We need the foot that carries a belt skimmer's housing above a tank lid and lets an oil trough pass beneath. Datum: x = 0 at the trough's middle, y = 0 at the housing front, z = 0 at the foot's underside.

- Housing floor: at z = 42, flat from y = 6 to 106, spot-welded on.
- Trough: 59 wide, rim at z = 39. An M5 screw enters its right side at y = 95, z = 28, where a spacer ends at x = 36.5. Its end plate must stop at y = 108.
- The trough also needs centring at the front: two walls 8 apart, rim at z = 35, closed behind at y = 5.
- Lid: two 1/4-20 bolts at x = ±48.5, y = 47.5. A plate below has M6 studs at x = ±48.5, y = 89.5.

The belt pulls down with 85 N at y = -33. Wet with coolant and oil. 1,500 a year.

A hat section does both jobs: its top carries the housing and its inside is the tunnel. I fold it from 1.5 mm stainless 316, laser cut, with 1.5 mm inside radii. It is 76 mm wide outside, so the legs' inner faces stand at x = ±36.5, where the trough's spacer meets one of them. The top's underside is at 40.5, which leaves 1.5 mm over the trough's rim.

The flanges spread to 114 mm. Each has a 12.7 × 7.9 mm slot for the lid bolt, long across the foot to take up pitch errors, and a 7.9 mm hole that leaves the M6 stud nearly 1 mm of play each way for alignment.

A 7 mm wide tab folds down from the top's front edge to z = 32. It enters 3 mm between the trough's two walls and centres them to 0.5 mm a side. The rear edges, at y = 108, are left plain as the stop for the end plate. The right leg has a 5.5 mm hole for the trough's screw.

The model, in build123d:

```python
"""Foot."""

from build123d import *

M5_CLEAR = 5.5
SHEET = 1.5
FOOT_W, FOOT_H, FOOT_SPAN, FOOT_Y = 76, 42, 114, 4
BOLT_PITCH, SLOT_Y, STUD_Y = 97, 47.5, 89.5
SLOT_L, SLOT_W = 12.7, 7.9  # 1/2 x 5/16 in, for 1/4-20 UNC bolts into the tank
STOP_W, STOP_H = 7, 10  # the tab that enters the trough's belt slot and centres it
TROUGH_SCREW_Y, TROUGH_SCREW_Z = 95, 28
DEPTH = 108
CORNER_R = 3


def folded(t, *corners, radii=None):
    """Section of a sheet whose middle runs through the corners; unless that has radii, the inside radius is one thickness."""
    with BuildSketch(mode=Mode.PRIVATE) as section:
        with BuildLine():
            FilletPolyline(*corners, radius=radii or 1.5 * t)
        trace(line_width=t)
    return section.sketch


m = SHEET / 2
leg, toe, top = FOOT_W / 2 - m, FOOT_SPAN / 2, FOOT_H - m
with BuildPart() as foot:
    with BuildSketch(Plane.XZ.offset(-DEPTH)):
        add(folded(SHEET, (-toe, m), (-leg, m), (-leg, top), (leg, top), (leg, m), (toe, m)))
    extrude(amount=DEPTH - FOOT_Y)
    toes = foot.edges().filter_by(Axis.Z).group_by(Axis.X)
    fillet(toes[0] + toes[-1], CORNER_R)
    with BuildSketch(Plane.YZ):
        add(folded(SHEET, (FOOT_Y - 3 * m, FOOT_H - STOP_H), (FOOT_Y - 3 * m, top), (DEPTH, top)))
    extrude(amount=STOP_W / 2, both=True)
    with BuildSketch():
        with Locations((0, SLOT_Y)), GridLocations(BOLT_PITCH, 0, 2, 1):
            SlotOverall(SLOT_L, SLOT_W)
        with Locations((0, STUD_Y)), GridLocations(BOLT_PITCH, 0, 2, 1):
            Circle(SLOT_W / 2)
    extrude(amount=SHEET, mode=Mode.SUBTRACT)
    with Locations(Plane.YZ.offset(FOOT_W / 2)), Locations((TROUGH_SCREW_Y, TROUGH_SCREW_Z)):
        Hole(M5_CLEAR / 2, SHEET)

result = foot.part
```
